A robot's floor plate is held down by L-shaped brackets, and each needs a stiffener in its inner corner. Measure heights from the floor and distances outward from the plate's side face. The bracket is 90 mm wide, bent from 6.35 mm stainless 304 with an inside radius of 10. Its toe's top lies at height 9.35, and its upright's outer face at distance 6.35. The upright is backed by the plate only above height 122; below that it stands free. A floor anchor passes through the toe at distance 58, and the socket for its nut needs a radius of 17. Screw washers on the upright reach down to height 127; they stand in two columns with 24 mm free between them, and the upright ends at height 196. In the worst case the plate pulls one bracket up with 5.5 kN against its anchor. The clean-room floor is mopped wet. We need 2,400 a year.

The toe is a weak place. Unsupported, it bends at the upright with 5.5 kN x 51.65 mm on a section modulus of 605 mm³, which is 470 MPa, more than twice the yield of 304. A web that reaches out to 36 mm moves the critical section there. The lever falls to 22 mm and the stress to 200 MPa, just under the yield. The socket, which begins at 41 mm, still goes on.

The upright is the other weak place. A plain triangle with its tip at height 122, the plate's lower edge, leaves the upright all but bare there. The pull then bends it with 5.5 kN x 54.8 mm, which is 500 MPa, again more than twice the yield. So the web keeps its reach of 36 mm up to height 150 and then tapers to a 3 mm tip at height 190, between the two columns of screws, with 8.8 mm free on each side for the weld. That brings the stress at the plate's lower edge down to about 140 MPa. A pull test must still prove the bracket.

It is laser-cut from the same 6.35 mm stainless 304 as the bracket and welded in, so the joint has one alloy and can be passivated after welding against the wet floor. The inner corner is cut off by 11 mm each way and so clears the 10 mm bend. The tip ends 3 mm blunt, because a knife edge would burn away under the weld.

The part in OpenSCAD (millimetres):

```openscad
// Anchor gusset.

$fn = 96;

ANCHOR_T = 6.35;
ANCHOR_R = 10;
ANCHOR_COLLAR = 3;
GUSSET_TOE = 36;
GUSSET_SHOULDER = 150;  // full depth up to the shoulder, past the plate's lower edge at 122
GUSSET_TOP = 190;
GUSSET_TIP = 3;

floor_z = ANCHOR_COLLAR + ANCHOR_T;
clip = ANCHOR_R + 1;

module gusset() {
    rotate([90, 0, 90])
        linear_extrude(height = ANCHOR_T, center = true)
            polygon([
                [-GUSSET_TOE, floor_z],
                [-ANCHOR_T - clip, floor_z],
                [-ANCHOR_T, floor_z + clip],
                [-ANCHOR_T, GUSSET_TOP],
                [-ANCHOR_T - GUSSET_TIP, GUSSET_TOP],
                [-GUSSET_TOE, GUSSET_SHOULDER]
            ]);
}

gusset();
```
